The control receiver of a micro quadcopter needs a 2.4 GHz aerial, soldered to the circuit board. We build 10,000 craft a year, with one aerial each. Measure from the solder hole, at the board's top face.

- The hole is 0.6 mm across, through a 1.6 mm board.
- The aerial must end upright, 6.7 mm to the right of the hole and 19.2 mm forward of it, no higher than 12 mm.
- A plastic camera leg, 3.3 mm wide, crosses the way about 5.9 mm right and 17 mm forward. Its underside is 2.9 mm up. The aerial passes beneath it and rises in front.
- Over the board's chips it stays at least 1.5 mm up.
- It holds its own shape in flight, and bare metal must not short anything that it touches.

A quarter wave at 2.44 GHz is 300 / 2.44 / 4 = 30.7 mm in air, so a single wire of that length can be both aerial and support. Enamelled copper solders at its stripped end and is insulated elsewhere. At 0.45 mm it enters the 0.6 mm hole freely and stands by itself.

Two bends of 0.8 mm radius shape it. The wire rises 3 mm from the board, runs forward and slightly down to 2.2 mm, then turns upright to 9.4 mm. Its underside stays about 2 mm above the board, and it passes some 0.3 mm below the camera leg.

The mid-line is 31.7 mm long. Of that, 1.9 mm lies in and just below the board, which leaves 29.8 mm free, a little under the quarter wave. Tuning is to be checked on the finished craft.

CAD program (build123d, mm):

```python
"""Receiver aerial. The origin is the wire's lower end, 1.9 mm below the board's top face; right is -x, forward is -y."""

from build123d import *

BOARD_T = 1.6
BOARD_Z = 20.8
BOARD_TURN = 45
RX_AT = (6.6, 13.6)
RX_WIRE = 0.45
RX_BEND = 0.8
RX_LIFT, RX_KNEE, RX_TIP = 3, (-11.6, -4.9, 24.6), 31.8
ON_BOARD = Location((0, 0, BOARD_Z), (0, 0, BOARD_TURN))


def on_board(u, v, z=0):
    return tuple((ON_BOARD * Pos(u, v, z)).position)


RX_FOOT = on_board(*RX_AT, -0.3)
RX_PATH = [Vector(p) - Vector(RX_FOOT) for p in (RX_FOOT, on_board(*RX_AT, BOARD_T + RX_LIFT), RX_KNEE, (*RX_KNEE[:2], RX_TIP))]

with BuildPart() as aerial:
    with BuildLine():
        FilletPolyline(*RX_PATH, radius=RX_BEND)
    with BuildSketch():
        Circle(RX_WIRE / 2)
    sweep()

result = aerial.part
```
